- Pane through which an operator sees the cassette in a vacuum load lock. There is one in each of two lock doors, so 24 a year.
- Outside is room air; inside, the lock goes from atmosphere to vacuum and back with every cassette, so up to 0.101 MPa presses the pane inward.
- Pocket in the door's outer face: 127 x 209 mm, corner radius 14, 10.5 deep. Its floor has a 100 x 182 mm opening.
- Seal: an O-ring in the pocket's floor, on a 114 x 196 mm line. The 5.3 mm cord lies in a groove 4 mm deep.
- A frame with a 106 x 188 mm opening is screwed flat on the door's outer face and keeps the pane in. The ring must already be squeezed before pumping starts.
- The pane must never be clamped between metal and metal.

Glass under vacuum is sized by bending. On the O-ring's line the air pushes with 114 x 196 x 0.101 = 2.3 kN. Taken as simply supported there, a 10 mm pane sees 0.55 x 0.101 x 114²/10² = 7 MPa, against a bending strength of about 25 MPa for borosilicate. A 6 mm pane would see 20 MPa, too close for a part that is loaded with every cassette.

- **Thickness in the pocket:** 10 mm in 10.5 mm leaves 0.5 mm, so the frame can't pinch the pane against the floor. The cord stands 1.3 mm proud and is squeezed by 0.8 mm, or 15%, before pumping. The vacuum then draws the pane down onto its seat.
- **Outline:** 126 x 208 mm with 14 mm corners, 0.5 mm clear all round. It overlaps the door's opening by 13 mm and the frame's by 10 mm on every side.
- **Making:** cut from flat plate and ground to outline, with no holes to start a crack.

The part in OpenSCAD (millimetres):

```openscad
// Door window.

$fn = 96;

WINDOW_W = 106;
WINDOW_H = 188;
GLASS_LAP = 10;
GLASS_T = 10;
GLASS = [WINDOW_W + 2 * GLASS_LAP, WINDOW_H + 2 * GLASS_LAP, 14];  // width, height, corner radius

module rounded(wide, high, radius) {
    offset(r = radius)
        square([wide - 2 * radius, high - 2 * radius], center = true);
}

module door_window() {
    translate([0, GLASS_T, 0])
        rotate([90, 0, 0])
            linear_extrude(height = GLASS_T)
                rounded(GLASS[0], GLASS[1], GLASS[2]);
}

door_window();
```
